Grippers bolt to this last piece of a palletising arm. It also carries their electrical socket and a teach button, and closes the room under a circuit board. Heights are from the gripper's face, angles from the gripper's pin.

- Gripper: Ø63 h8 spigot, Ø31.5 H7 recess 6 deep, 6 mm H7 pin hole and six M6 threads on Ø50, the threads at 30°, 90° and so on.
- Neck above: face at height 39, Ø92.8, with a Ø77.9 lip 2.5 long; round it a light ring, Ø93 inside and Ø98 outside, which this part's rim holds up; non-setting sealant between the metal faces; six M3 screws on Ø84 at 30° and so on, reaching 6 mm in; two 4 mm pins on the same circle at 60° and 240°.
- Socket at 0° and button at 180°: M8x1 threads 8 long, flat seats of at least 11.6 mm, height 28.
- Slack wire needs 20 mm of depth inside.
- Load: 30 kg, 105 Nm at peak.
- Hosed with water; grippers changed often. 400 a year.

Most of these sizes belong to the neighbours, so the work is in the cup between them. I turn it from 6061, drill and ream it, and polish it.

The cup is Ø78 inside and 22 mm deep, which holds the slack wire and centres on the neck's lip. Its wall is 10 mm thick, enough for the M3 threads in its rim and for the M8x1 threads through its side. Two Ø12 flats, 0.6 mm deep, give socket and button a level seat to seal on.

The floor is 17 mm thick at the M6 threads. Their core holes go 12 mm deep, so 5 mm stays closed against water. At 105 Nm the worst gripper screw pulls with 2 × 105 / (6 × 0.025) = 1.4 kN. Thread mouths are countersunk, so that a raised first thread can't hold the gripper off its face.

The model, in FreeCAD:

```python
"""Tool flange. The gripper's face lies at z = -63, and z points to the neck. Angles run from the gripper's pin, on +x, toward +y."""

import FreeCAD as App
import Part
from FreeCAD import Vector

TOOL_REACH = 125  # from the axis of the last joint but one to the gripper's face
LEAD = 0.5  # lead-in chamfer
EDGE = 0.3  # broken edge
PITCH = {2: 0.4, 2.5: 0.45, 3: 0.5, 4: 0.7, 5: 0.8, 6: 1, 8: 1.25, 10: 1.5, 12: 1.75}
PIN = 4  # dowels that clock the tubes and the tool flange
SMALL_D, SMALL_SEAT = 98, 62
NECK, LIGHT = 13, 11
TOOL_LENGTH = TOOL_REACH - SMALL_SEAT
ISO_SPIGOT, ISO_HEIGHT, ISO_RECESS, ISO_DEPTH, ISO_R, ISO_THREAD, ISO_COUNT = 63, 7, 31.5, 6, 25, 6, 6
WINDOWS = 6
CUP_BORE = 78
CUP_FLOOR = 46
TOOL_SCREWS = (3, 20, 6, 42)
TOOL_PIN_DEPTH = 6.5
SOCKET_Z = 35
SOCKET_FACE = 48.4
SOCKET_SPOT = 12
SOCKET_THREAD = 8
SOCKET_PITCH = 1

FLIP = App.Placement(Vector(), App.Rotation(Vector(1, 0, 0), 180))
OUTWARD = App.Placement(Vector(), App.Rotation(Vector(0, 1, 0), 90))


def circle_of(count, r, z, start=0, down=False):
    places = []
    for k in range(count):
        turn = App.Placement(Vector(), App.Rotation(Vector(0, 0, 1), start + 360 * k / count))
        place = turn * App.Placement(Vector(r, 0, z), App.Rotation())
        places.append(place * FLIP if down else place)
    return places


def spokes_of(count, r, z, start=0):
    return [place * OUTWARD for place in circle_of(count, r, z, start)]


def bolt_circle(screws, z, down=False):
    count, r = screws[2:]
    return circle_of(count, r, z, 180 / count, down)


def section(points):
    """Half section of a round piece from corners (r, z) or (r, z, chamfer)."""
    corners = []
    for k, (r, z, *size) in enumerate(points):
        corner = Vector(r, 0, z)
        if not size:
            corners.append(corner)
            continue
        for near in (points[k - 1], points[(k + 1) % len(points)]):
            along = Vector(near[0], 0, near[1]) - corner
            along.normalize()
            corners.append(corner + along * size[0])
    return Part.Face(Part.makePolygon(corners + corners[:1]))


def turned(points):
    """A revolved profile."""
    return section(points).revolve(Vector(0, 0, 0), Vector(0, 0, 1), 360)


def placed(shape, places):
    return [shape.transformed(place.toMatrix()) for place in places]


def holes(places, d, depth, kind, through=False, countersink=0, pitch=0):
    """Like holes, tap or ream. Each place has its z pointing out of the metal."""
    if kind == "tap":
        pitch = pitch or PITCH[d]
    core_r = (d - (0.2 if kind == "ream" else pitch)) / 2
    core_depth = depth + (0 if through else {"ream": 1, "tap": 2 * pitch}[kind])
    mouth = [(d / 2, 0.2)]
    if countersink:
        mouth = [(countersink / 2 + 0.2, 0.2), (d / 2, (d - countersink) / 2)]
    core = [(core_r, -depth), (core_r, -core_depth)] if core_depth > depth else []
    hole = turned([(0, 0.2), *mouth, (d / 2, -depth), *core, (0, -core_depth)])
    return placed(hole, places)


def tapped(places, thread, engaged, countersink=0):
    return holes(places, thread, engaged + 2 * PITCH[thread], "tap", countersink=countersink)


SOCKET_PLACES = spokes_of(2, SOCKET_FACE, -SOCKET_Z)  # tool socket, button


def tool_pin_places(z):
    return circle_of(2, TOOL_SCREWS[3], z, 360 / WINDOWS)


def tool_flange_profile():
    face, top, spigot_r = -TOOL_LENGTH, -NECK - LIGHT, ISO_SPIGOT / 2 - 0.01
    return [(0, face + ISO_DEPTH), (ISO_RECESS / 2, face + ISO_DEPTH), (ISO_RECESS / 2, face, LEAD), (spigot_r, face, LEAD), (spigot_r, face + ISO_HEIGHT),
            (SMALL_D / 2, face + ISO_HEIGHT, 1.5), (SMALL_D / 2, top, EDGE), (CUP_BORE / 2, top, LEAD), (CUP_BORE / 2, -CUP_FLOOR), (0, -CUP_FLOOR)]


def tool_flange_holes():
    return [*tapped(bolt_circle(TOOL_SCREWS, -NECK - LIGHT), TOOL_SCREWS[0], 2 * TOOL_SCREWS[0]),
            *holes(tool_pin_places(-NECK - LIGHT), PIN, TOOL_PIN_DEPTH, "ream"),
            *tapped(circle_of(ISO_COUNT, ISO_R, -TOOL_LENGTH, 180 / ISO_COUNT, down=True), ISO_THREAD, 8, countersink=ISO_THREAD + 2 * EDGE),
            *holes(circle_of(1, ISO_R, -TOOL_LENGTH, down=True), ISO_THREAD, ISO_DEPTH + 1, "ream", countersink=ISO_THREAD + 2 * EDGE),
            *holes(SOCKET_PLACES, SOCKET_THREAD, SOCKET_FACE - CUP_BORE / 2 + 0.5, "tap", through=True, pitch=SOCKET_PITCH)]


flange = turned(tool_flange_profile())
flange = flange.cut(placed(Part.makeCylinder(SOCKET_SPOT / 2, 2), SOCKET_PLACES))
flange = flange.cut(tool_flange_holes())

result = flange.removeSplitter()
Part.show(result)
```
